Each driven wheel of a rail car hangs beside a flange bearing that carries its axle. Your piece holds that bearing inside a welded bracket.

Measure from the axle's centre and from the bearing's mounting plane. The axle is 50 mm. The bearing's flange is 143 mm square and 16 mm thick, with four M14 × 30 screws on a 111 mm square. Two upright webs of the bracket stand either side, their inner faces 105 mm from the centre, reaching 72 mm below and 85 mm above it. The wheel turns on the far side from the bearing, its face 23 mm from the mounting plane.

The bearing puts up to 8 kN upward, acting 22 mm out from the mounting plane. The car runs two shifts indoors; 120 of these a year.

A flat plate between the webs is enough, cut from S235 because it gets welded in. It is 210 mm wide and 157 mm high, so its two upright edges meet the webs over their full height, and the weld has that whole length to carry the 8 kN and its 22 mm offset.

The thickness follows from the screws. After the 16 mm flange, 14 mm of each M14 screw remain, one diameter of thread. A 15 mm plate takes all of it without a nut, which would have to sit on the wheel's side. There the plate leaves 8 mm to the turning wheel.

The middle hole is 64 mm, which leaves 7 mm all round the axle. The four screw holes are tapped M14 on the bearing's 111 mm square.

The model, in CadQuery:

```python
"""Drive cheek."""

import cadquery as cq

SIDES = (1, -1)  # either side of the axle's centre, across and up
FORK_Y = 105
FORK_LOW = -72
FORK_HIGH = 85
AXLE_D = 50
UNIT_HOLES = 111
DRIVE_CHEEK_T = 15
UNIT_SCREWS = [(a * UNIT_HOLES / 2, b * UNIT_HOLES / 2) for a in SIDES for b in SIDES]


def make_drive_cheek():
    return (
        cq.Workplane("YZ")
        .center(0, (FORK_LOW + FORK_HIGH) / 2)
        .rect(2 * FORK_Y, FORK_HIGH - FORK_LOW)
        .center(0, -(FORK_LOW + FORK_HIGH) / 2)
        .circle((AXLE_D + 14) / 2)
        .pushPoints(UNIT_SCREWS)
        .circle(14 / 2)
        .extrude(DRIVE_CHEEK_T)
    )


result = make_drive_cheek()
```
